- Rear service door of an electric grill. Behind it are heater terminals, insulation and heaters of up to 750 °C.
- Opening in the casing: 546 mm wide, 756 mm high. Datum: its lower left corner.
- The casing has three pilot holes for 4.2 mm tapping screws along each side, 9 mm outside the opening, at heights of 126, 378 and 630 mm.
- A heat shield is fixed to the inner face. It forms an air channel from 18 to 528 mm across, over nearly the full height.
- Cooling air needs at least 6,000 mm² both low and high in that channel, and no finger may enter.
- Opened only for repair.
- One per machine, 150 a year.

This can stay a flat sheet. The shield stiffens it, and the casing's rim backs it all round. I cut it from 1.52 mm 304 at 582 × 792 mm, which laps the opening by 18 mm on every side. The screws then sit in the middle of the lap, in six 4.5 mm holes. Screws are slower than latches, but the hatch is opened only for repair.

Air enters low and leaves high, so the slots form two fields of twelve. Each slot is 120 × 5 mm, about 595 mm², so a field has 7,100 mm². A width of 5 mm keeps fingers out, and 9 mm of metal stays between slots. All of them open into the shield's channel, so the draught cools mainly the hatch and not the heaters.

Outline, holes and slots come off the laser in one run. The long outer edge is then broken by hand, which costs time but leaves it safe to hold.

CAD program (build123d, mm):

```python
"""Grill hatch, drawn where it sits in the machine: y to the rear, z up, and x to the left as seen from behind.
The opening's lower corners are at x = -250 and x = 296, both at z = 338, on the casing's outer face at y = 400."""

import functools
import math
from build123d import *

SKIN = 1.52
PITCH = {3: 0.5, 4: 0.7, 5: 0.8, 6: 1, 8: 1.25, 10: 1.5, 12: 1.75}
CLEARANCE = {3: 3.4, 4: 4.5, 4.2: 4.5, 5: 5.5, 6: 6.6, 8: 9}
PILOT = 3.3
CAP_HEAD = {3: 5.5, 4: 7, 5: 8.5, 6: 10, 8: 13}  # ISO 4762
BUTTON_HEAD = {3: 5.7, 4: 7.6, 5: 9.5, 6: 10.5}  # ISO 7380
KEY_AF = {3: 2.5, 4: 3, 5: 4, 6: 5, 8: 6}
CAP = "ISO4762"
BUTTON = "ISO7380"
TAPPING = "TAPPING"
SUNK = "ISO10642"
DOG = "ISO4028"
SHOULDER = "ISO7379"
PEG = "PEG"
SHOULDERS = {SHOULDER: (6.5, 10, 10, 4.5), PEG: (5, 2.5, 9, 2)}  # diameter and length of the shoulder, and of the head
FRONT = (0, -1, 0)
GRILL_Y1 = 400
GRILL_HATCH = (-250, 296, 338, 1094)
HATCH_LAP = 18


def at_y(y):
    """Sketches on it are in x and z, and grow toward the front."""
    return Plane.XZ.offset(-y)


def at_z(z):
    return Plane.XY.offset(z)


def pointing(point, way, across=None):
    """A place whose z axis points that way."""
    return Location(Plane(point, x_dir=across, z_dir=way))


def polar(radius, degrees):
    return radius * math.cos(math.radians(degrees)), radius * math.sin(math.radians(degrees))


def rectangle(x0, x1, y0, y1):
    return [(x0, y0), (x1, y0), (x1, y1), (x0, y1)]


def slab(plane, points, thickness, radius=0, mode=Mode.ADD):
    """An outline on a plane, extruded."""
    with BuildSketch(plane) as outline:
        Polygon(*points, align=None)
        if radius:
            fillet(outline.vertices(), radius)
    extrude(outline.sketch, thickness, dir=plane.z_dir, mode=mode)


def slots(plane, points, length, width, depth, angle=0):
    with BuildSketch(plane) as outline:
        with Locations(*points):
            SlotOverall(length, width, rotation=angle)
    extrude(outline.sketch, depth, dir=plane.z_dir, mode=Mode.SUBTRACT)


def hexagon(across, z0, z1, mode=Mode.ADD):
    slab(at_z(z0), [polar(across / math.sqrt(3), 60 * k) for k in range(6)], z1 - z0, mode=mode)


def chamfered(profile):
    """The corners of a half section (r, z); a third number breaks that corner."""
    corners = []
    for k, corner in enumerate(profile):
        if len(corner) == 2:
            corners.append(corner)
            continue
        for other in (profile[k - 1], profile[(k + 1) % len(profile)]):
            share = corner[2] / math.dist(corner[:2], other[:2])
            corners.append(tuple(a + (b - a) * share for a, b in zip(corner[:2], other[:2])))
    return corners


def turned(profile):
    with BuildSketch(Plane.XZ) as half:
        Polygon(*chamfered(profile), align=None)
    revolve(half.sketch, Axis.Z)


class Screws:
    """Like screws: the points under their heads and the ways they go in, in each of the frames."""

    def __init__(self, name, kind, d, length, points, way, frames=(Location(),)):
        ways = way if isinstance(way, list) else [way] * len(points)
        self.name, self.kind, self.d, self.length = name, kind, d, length
        self.own = [pointing(p, -Vector(w)) for p, w in zip(points, ways)]
        self.places = [frame * place for frame in frames for place in self.own]
        self.names = [f"{name}-{k + 1}" for k in range(len(self.places))]
        self.bought = f"{kind} {'' if kind == TAPPING else 'M'}{d}x{length}"

    def copies(self):
        return [place * make_screw(self.kind, self.d, self.length) for place in self.places]

    def bore(self, d, depth, own):
        with Locations(*[place * Pos(0, 0, (0.2 - depth) / 2) for place in (self.own if own else self.places)]):
            Cylinder(d / 2, depth + 0.2, mode=Mode.SUBTRACT)

    def clear(self, own=False):
        self.bore(CLEARANCE[self.d], self.length, own)

    def tap(self, depth=None, own=False):
        self.bore(PILOT if self.kind == TAPPING else self.d, depth or self.length + 1, own)

    def tap_blind(self, own=False):
        self.bore(self.d - PITCH[self.d], self.length + 4 * PITCH[self.d], own)
        self.bore(self.d, self.length + 2 * PITCH[self.d], own)

    def steps(self, frame=None, travel=0):
        """Steps of assembly: one for each direction that the screws come from."""
        ways = {}
        for k, place in enumerate(self.places):
            if frame in (None, k // len(self.own)):
                ways.setdefault(tuple(round(v, 5) + 0.0 for v in place.z_axis.direction), []).append(self.names[k])
        return [{"put": names, "from": way, "travel": travel or self.length + 4} for way, names in ways.items()]


def round_hatch(opening, y, rows):
    """Screws down both sides of a hatch."""
    x0, x1, z0, z1 = opening
    return [(x, y, z0 + (z1 - z0) * (k + 0.5) / rows) for x in (x0 - HATCH_LAP / 2, x1 + HATCH_LAP / 2) for k in range(rows)]


HATCH_SCREWS = Screws("Grill hatch screw", TAPPING, 4.2, 9.5, round_hatch(GRILL_HATCH, GRILL_Y1 + SKIN, 3), FRONT)


def hatch(opening, y, screws):
    x0, x1, z0, z1 = opening
    slab(at_y(y), rectangle(x0 - HATCH_LAP, x1 + HATCH_LAP, z0 - HATCH_LAP, z1 + HATCH_LAP), -SKIN, 6)
    screws.clear()


@functools.cache
def make_screw(kind, d, length):
    r = d / 2
    shank = [(0, -length), (0.4, -length), (r, 3.4 - length)] if kind == TAPPING else [(0, -length), (r, -length, 0.6 * PITCH[d])]
    with BuildPart() as part:
        if kind == TAPPING:
            turned(shank + [(r, 0), (4, 0), (4, 2), (2.6, 3.49), (0, 3.49)])
            for angle in (0, 90):
                slots(at_z(3.49), [(0, 0)], 4.4, 0.9, -1.8, angle)
        elif kind == CAP:
            turned(shank + [(r, 0), (CAP_HEAD[d] / 2, 0), (CAP_HEAD[d] / 2, d, 0.1 * d), (0, d)])
            hexagon(KEY_AF[d], 0.45 * d, d, Mode.SUBTRACT)
        elif kind == BUTTON:
            rim, top = BUTTON_HEAD[d] / 2, 0.55 * d
            with BuildSketch(Plane.XZ):
                with BuildLine():
                    Polyline((0.4 * d, top), (0, top), (0, -length), (r - 0.6 * PITCH[d], -length), (r, 0.6 * PITCH[d] - length), (r, 0), (rim, 0), (rim, 0.08 * d))
                    RadiusArc((rim, 0.08 * d), (0.4 * d, top), -1.1 * d)
                make_face()
            revolve(axis=Axis.Z)
            hexagon(0.6 * d, 0.2 * d, top, Mode.SUBTRACT)
        elif kind == SUNK:
            turned(shank + [(r, -0.62 * d), (1.12 * d, 0), (0, 0)])
            hexagon(4, -0.4 * d, 0, Mode.SUBTRACT)
        elif kind in SHOULDERS:
            pin, long, head, high = SHOULDERS[kind]
            turned(shank + [(r, 0), (pin / 2, 0), (pin / 2, long), (head / 2, long), (head / 2, long + high, 0.4), (0, long + high)])
            hexagon(0.6 * d, long + high - 2, long + high, Mode.SUBTRACT)
        else:
            turned(([(0, -length), (d / 3, -length, 0.3), (d / 3, r - length), (r, r - length)] if kind == DOG else shank) + [(r, 0), (0, 0)])
            hexagon(d / 2, -0.4 * d, 0, Mode.SUBTRACT)
    return part.part


with BuildPart() as part:
    hatch(GRILL_HATCH, GRILL_Y1, HATCH_SCREWS)
    slots(at_y(GRILL_Y1), [(x, z + 14 * k) for x in (-140, 23, 186) for z in (356, 1034) for k in range(4)], 120, 5, -SKIN)

result = part.part
```
